- A vacuum pump lets in a little air to carry off water vapour. This seal sits between the rotary valve that admits the air and the check valve behind it, and serves both.
- Datum: floor of the seal's recess, which is 9.5 mm across.
- Above: the flat steel face of the valve's spool, at 4.75 mm. It turns by 75° about an axis 6 mm to the side. Open, its 1.5 mm metering hole lies over the recess's centre; shut, plain steel does.
- Below: a 6 mm bore with a sprung 5 mm steel ball, which must close against the seal when pumped gas pushes back.
- Shut, the seal holds 1 bar against vacuum.
- The metering hole alone should set the air flow.
- The user turns the valve by hand, with less than 0.5 N m.
- No grease; damp gas at about 70 °C.
- Yearly need: 4,000.

Both valves need a soft face in the same 4.75 mm, so one rubber ring has a sealing face at each end.

It is 5 mm high, and the spool squeezes it by 0.25 mm. Toward the spool it tapers to a nose only 4.6 mm across. I estimate about 13 N of pressing force, still to be tested; on the nose's 9.5 mm² that is 1.4 MPa, well above the 0.1 MPa to be sealed. A full-width face would need far more force for the same pressure, and the knob would turn hard.

The 3 mm bore has four times the area of the metering hole, so it does not throttle the air. Its lower edge is the ball's seat. The outside, 9.4 mm, keeps the ring centred in its recess, and its back rests on the ledge round the 6 mm bore.

FKM stands the heat and damp. The seat is compression moulded, with the mould's parting half way up, where the taper begins, so that flash touches neither sealing face.

CAD program (CadQuery, mm):

```python
"""Ballast seat. Its narrow nose seals on the spool's face; its back is the check ball's seat."""

import cadquery as cq

SEAT_OD = 9.4
SEAT_NOSE = 4.6
SEAT_T = 5
SEAT_BORE = 3


def turned(*profile):
    """A solid of revolution about z from (radius, z) corners."""
    return cq.Workplane("XZ").polyline(profile).close().revolve(360, (0, 0), (0, 1))


result = turned((SEAT_BORE / 2, 0), (SEAT_OD / 2, 0), (SEAT_OD / 2, SEAT_T / 2), (SEAT_NOSE / 2, SEAT_T), (SEAT_BORE / 2, SEAT_T))
```
